Each free-running rear wheel of a toy dog needs a stub axle that turns with the wheel in a plastic foot and can't be pulled out. Measured outward from the tyre's middle plane, the foot's bore runs from −23.9 to −6.7 mm and is 4.14 mm wide over its outer 6 mm; the wheel's ABS hub begins at −6.4 mm and has a blind 3.56 mm bore that ends at +4 mm, opened to 3.96 mm up to −3.9 mm. The axle is put in from inside the open leg before the wheel goes on, must take 70 N sideways at the tyre's edge, 24 mm from its axis, and is needed 200,000 times a year.

The sideways pull decides the diameter: 70 N × 24 mm = 1.7 N m, which gives 267 MPa in a 4 mm steel shank where it leaves the foot, and 367 MPa at most in the thinner end inside the hub. The shank also runs in the 4.14 mm bore with 0.14 mm of play.

I head the axle cold from C10C wire, because a formed head, 6.4 mm across and 1.2 mm thick, keeps it in the foot without a clip that could come loose. The wire must be hard-drawn to a yield strength of at least 400 MPa and not annealed after heading: soft C10C yields below 300 MPa, and the sideways pull would leave the thinner end bent.

The outer 8 mm is thinned to 3.6 mm and knurled. The knurl's crests must pass the foot's bore on the way in, which they couldn't on the full diameter. ABS bears only a light press, so the knurl holds the wheel. The shank is 28 mm long under its head: with the end home in the hub, 0.1 mm remains at the head and 0.3 mm between hub and foot, so the wheel spins freely.

CAD program (build123d, mm):

```python
"""Rear axle. z = 0 is the face of its head that bears on the foot, 24 mm inward of the tyre's middle plane; +z points outward."""

from build123d import *

AXLE_D = 4


def turned(points, plane=Plane.XY):
    """A profile of (radius, height) turned about the plane's normal."""
    return Solid.revolve(Face(Wire.make_polygon([(r, 0, h) for r, h in points])), 360, Axis.Z).moved(plane.location)


KNURL_STEP = 0.4
SHAFT_COLLAR = (1.4, 1)
REAR_AXLE_L = 28
AXLE_HEAD = 1.2
AXLE_TIP = 8


def shaft_profile(d, length, tip, head=0, seat=0):
    """A shaft from z = 0 up, with a head below or a collar that ends at the height seat (this axle has none), and a thinner end."""
    r, thin, wide = d / 2, (d - KNURL_STEP) / 2, (d + SHAFT_COLLAR[0]) / 2
    start = [(0, -head), (r + 1, -head), (r + 1.2, 0.2 - head), (r + 1.2, 0), (r, 0)] if head else [(0, 0), (r - 0.3, 0), (r, 0.3)]
    collar = [(r, seat - SHAFT_COLLAR[1]), (wide, seat - SHAFT_COLLAR[1]), (wide, seat), (r, seat)] if seat else []
    return start + collar + [(r, length - tip - 0.4), (thin, length - tip), (thin, length - 0.3), (thin - 0.3, length), (0, length)]


REAR_AXLE = dict(d=AXLE_D, length=REAR_AXLE_L, tip=AXLE_TIP, head=AXLE_HEAD)


def shaft(**sizes):
    with BuildPart() as pin:
        add(turned(shaft_profile(**sizes)))
    return pin.part


result = shaft(**REAR_AXLE)
```
